Please design the right half of a toy pony's neck, which a child turns by hand. z runs up the turning axis from the top of the body's collar, y back, x left.

- Collar: two halves that close round the neck from the sides; bore 46.5. Below its lip, at z -7.85, is a groove 55 across, with ledges at z -10.15 in front and behind. Their ends, at y ±20.3, must stop the head at 55° each way.
- Left half: meets this one at x 0. Its 4.6 mm bosses reach 1.5 past the seam at (y 0, z -4.5) and (-16.4, 50.3), for 2.2 mm screws from the right.
- Skull: a 2 mm floor whose underside passes through (y -12.2, z 44.4) and rises 36° to the rear, with a slot 20.2 wide that ends 11.2 behind that point.

One 1.1 mm wire passes up inside. The head may see a 0.34 N m twist and a 90 N pull. Yearly need: 100,000.

Collar, skull and left half all hold this piece, so I start from their gaps. It is a hollow ABS half shell with 1.8 mm walls, injection moulded and drawn sideways. The wire runs up the hollow.

A neck of 46 turns in the 46.5 bore. Its 51 mm flange reaches about 2.2 under the lip, which takes the pull.

A tab 5 wide stands 4 below the flange and meets the ledges' ends. At the stop the ledge's push passes 11 mm from the axis, so 0.34 N m gives 31 N. Over 5 x 1.8 mm that is 3.4 MPa of shear. Bending is worse: if the tab bears on the ledge's lower edge, 2.15 below the flange, 31 N across its 1.8 mm thickness gives 67 N mm on 2.7 mm³, or 25 MPa. ABS yields at about 40 MPa, so the tab holds.

At the top, half of a 20 mm wide tongue slides into the skull's slot. A ledge out to 13 from the middle lies over the skull's floor, with the neck's roof beneath it, so the floor is held from both sides.

Both screw heads sink into wells with tubes that locate the left half's bosses.

The part in CadQuery (millimetres):

```python
"""Right neck."""

import math
import cadquery as cq

WALL, LIMB_WALL, FLOOR, SPIGOT, DRAFT = 2.0, 1.8, 1.6, 1.5, 0.6
FAIRNESS = 0.06  # how closely a skin follows its sections
BEYOND = 50  # bosses and ribs run on this far, and end where they meet the wall
SMALL = dict(clear=2.5, boss=4.6, well=4.6, tube=7.0)
NECK_AT = cq.Location((0, 8, 154), (18, 0, 0))
NECK = [
    (-17, 23, -23, 23), (-11, 23, -23, 23), (-5, 23, -23, 23), (2, 22.8, -23, 22.5),
    (16, 21.5, -25.5, 18.5), (32, 21.5, -33, 14.5), (48, 22, -40, 10.5), (68, 21, -45, 3),
]
HEAD_SEAT_AT = cq.Location((0, -17.3, 192.5), (54, 0, 0))  # the flat under the skull
NECK_D, FLANGE_D, FLANGE_Z, NECK_SCREW_Z, STOP_TAB = 46, 51, (-10, -8), -4.5, (5, 4)
TENON, TENON_FLANGE, TENON_SCREW = (10, 22, 11.5), 13, 7.2  # tenon: half width, length, height


def tan(degrees):
    return math.tan(math.radians(degrees))


class Fair:
    """Fair curves through rows of sizes."""

    def __init__(self, rows):
        self.rows = rows
        self.t = [row[0] for row in rows]
        steps = [b - a for a, b in zip(self.t, self.t[1:])]
        rates = [[(q - p) / h for p, q in zip(a, b)] for a, b, h in zip(rows, rows[1:], steps)]
        self.bend = [[0] * len(rows[0]) for _ in rows]
        for _ in range(40):
            for k in range(1, len(rows) - 1):
                g, h = steps[k - 1], steps[k]
                self.bend[k] = [
                    (6 * (q - p) - g * a - h * b) / (2 * (g + h))
                    for p, q, a, b in zip(rates[k - 1], rates[k], self.bend[k - 1], self.bend[k + 1])
                ]

    def __call__(self, s):
        k = min(sum(t <= s for t in self.t), len(self.t) - 1)
        h = self.t[k] - self.t[k - 1]
        u = (s - self.t[k - 1]) / h
        return [
            p + (q - p) * u - h * h * u * (1 - u) * ((2 - u) * a + (1 + u) * b) / 6
            for p, q, a, b in zip(self.rows[k - 1], self.rows[k], self.bend[k - 1], self.bend[k])
        ][1:]

    def stations(self, count):
        return [self.t[0] + (self.t[-1] - self.t[0]) * k / (count - 1) for k in range(count)]


def oval(half, low, high, count=36):
    """Points round an elliptical section."""
    turns = [2 * math.pi * k / count for k in range(count)]
    return [(half * math.cos(t), (low + high) / 2 + (high - low) / 2 * math.sin(t)) for t in turns]


def skin(rings, inset=0):
    """A smooth solid through rings of points, or the one that lies so far inside it."""
    count, last = len(rings[0]), len(rings) - 1

    def normal(i, j):
        around = rings[i][(j + 1) % count] - rings[i][j - 1]
        return around.cross(rings[min(i + 1, last)][j] - rings[max(i - 1, 0)][j]).normalized()

    moved = [[p - normal(i, j) * inset for j, p in enumerate(ring)] for i, ring in enumerate(rings)]
    for i in (0, last):  # flat ends
        level = sum(p.z for p in moved[i]) / count
        moved[i] = [cq.Vector(p.x, p.y, level) for p in moved[i]]
    side = cq.Face.makeSplineApprox([ring + ring[:1] for ring in moved], tol=FAIRNESS, minDeg=3, maxDeg=3)
    rims = sorted(side.Edges(), key=lambda edge: (edge.startPoint() - edge.endPoint()).Length)[:2]
    ends = [cq.Face.makeFromWires(cq.Wire.assembleEdges([rim])) for rim in rims]
    return cq.Workplane(obj=cq.Solid.makeSolid(cq.Shell.makeShell([side, *ends])))


def spun(x, at, profile):
    """A solid of revolution about a line along x, from (radius, height) corners."""
    return (
        cq.Workplane("XY", origin=(x, at[0], at[1]))
        .polyline([(height, r) for r, height in profile])
        .close()
        .revolve(360, (0, 0, 0), (1, 0, 0))
    )


def well(x, at, screw):
    """The room for a screw's head, from its seat outward, with the hole through the floor."""
    r, under = screw["well"] / 2, -(FLOOR + 0.1)
    return spun(x, at, [
        (0, under), (screw["clear"] / 2, under), (screw["clear"] / 2, 0),
        (r, 0), (r + BEYOND * tan(DRAFT), BEYOND), (0, BEYOND),
    ])


def socket_tube(x, at, screw, lead=0.2):
    """The tube round a screw's well. Its end is recessed to locate the boss that bears on it."""
    r, seat = screw["tube"] / 2, (screw["boss"] + 0.25) / 2
    tube = spun(x, at, [(0, 0), (r, 0), (r + BEYOND * tan(DRAFT), BEYOND), (0, BEYOND)])
    recess = spun(x, at, [
        (0, -0.2), (seat + lead + 0.2, -0.2), (seat, lead),
        (seat - (SPIGOT - lead) * tan(DRAFT), SPIGOT), (0, SPIGOT),
    ])
    return tube.cut(recess)


def rib(a, b, length, thick):
    """A rib with its free edge from a to b, that thickens towards -x."""
    grow, long = length * tan(DRAFT), (b - a).Length
    along = (b - a).normalized()
    across = along.cross(cq.Vector(-1, 0, 0))
    return cq.Workplane(cq.Plane((a + b) * 0.5, along, across)).wedge(
        long, length, thick, -grow, -grow, long + grow, thick + grow, centered=(True, False, True)
    )


NAPE = cq.Plane(NECK_AT.inverse * HEAD_SEAT_AT)


def neck_skin(inset=0):
    rows = Fair(NECK)
    return skin([[cq.Vector(x, y, z) for x, y in oval(*rows(z))] for z in rows.stations(24)], inset)


def over_neck(drop):
    """All above the neck's roof, which falls a little from the seam for draft."""
    fall = 40 * tan(DRAFT)
    return (
        cq.Workplane(cq.Plane(NAPE.origin, NAPE.xDir, NAPE.yDir * -1))
        .polyline([(40, -drop - fall), (40, 60), (-40, 60), (-40, -drop + fall)])
        .close()
        .extrude(60, both=True)
    )


def tenon(inset=0, rise=0):
    """The hollow tongue that slides into the skull's slot."""
    half, long, high = TENON
    return rib(
        NAPE.toWorldCoords((half - inset, 0, -1 - inset)),
        NAPE.toWorldCoords((half - inset, 0, high + rise)),
        half + 3,
        long - 2 * inset,
    )


NECK_SCREWS = [(0, NECK_SCREW_Z), NAPE.toWorldCoords((0, 0, TENON_SCREW)).toTuple()[1:]]


def neck_outside():
    """A flange runs in the collar, and the tenon's ledges lie on the skull's floor. The right half has the wells and the stop tab."""
    (low, high), long = FLANGE_Z, TENON[1]
    flange = (
        cq.Workplane("XZ")
        .polyline([(0, low - 1), (FLANGE_D / 2, low + 0.1), (FLANGE_D / 2, high - 0.2), (0, high + 1)])
        .close()
        .revolve(360, (0, 0, 0), (0, 1, 0))
    )
    ledge = rib(
        NAPE.toWorldCoords((TENON_FLANGE, 0.3 - long / 2, WALL + 0.95)),
        NAPE.toWorldCoords((TENON_FLANGE, long / 2 - 0.3, WALL + 0.95)),
        4,
        1.7,
    )
    stop_tab = rib(
        cq.Vector(NECK_D / 2, 0, low + 0.5),
        cq.Vector(NECK_D / 2, 0, low - STOP_TAB[1]),
        NECK_D / 2 + 3,
        STOP_TAB[0],
    )
    below = cq.Workplane("XY", origin=(0, 0, -25)).box(400, 400, low + 26, centered=(True, True, False))
    part = (
        neck_skin()
        .cut(over_neck(0.05))
        .cut(below)
        .union(flange)
        .union(tenon())
        .union(ledge)
        .union(stop_tab)
    )
    for at in NECK_SCREWS:
        part = part.cut(well(SPIGOT + FLOOR, at, SMALL))
    return part


def neck_hollow():
    """Open at both ends for the wire. Two screw tubes stand in the right half."""
    beyond_seam = cq.Workplane("XY", origin=(-30, 0, 0)).box(60, 400, 400)
    room = (
        neck_skin(LIMB_WALL)
        .cut(over_neck(LIMB_WALL))
        .union(tenon(LIMB_WALL, 2))
        .union(beyond_seam)
    )
    for at in NECK_SCREWS:
        room = room.cut(socket_tube(0, at, SMALL))
    return room


result = neck_outside().cut(neck_hollow()).mirror("YZ")
```
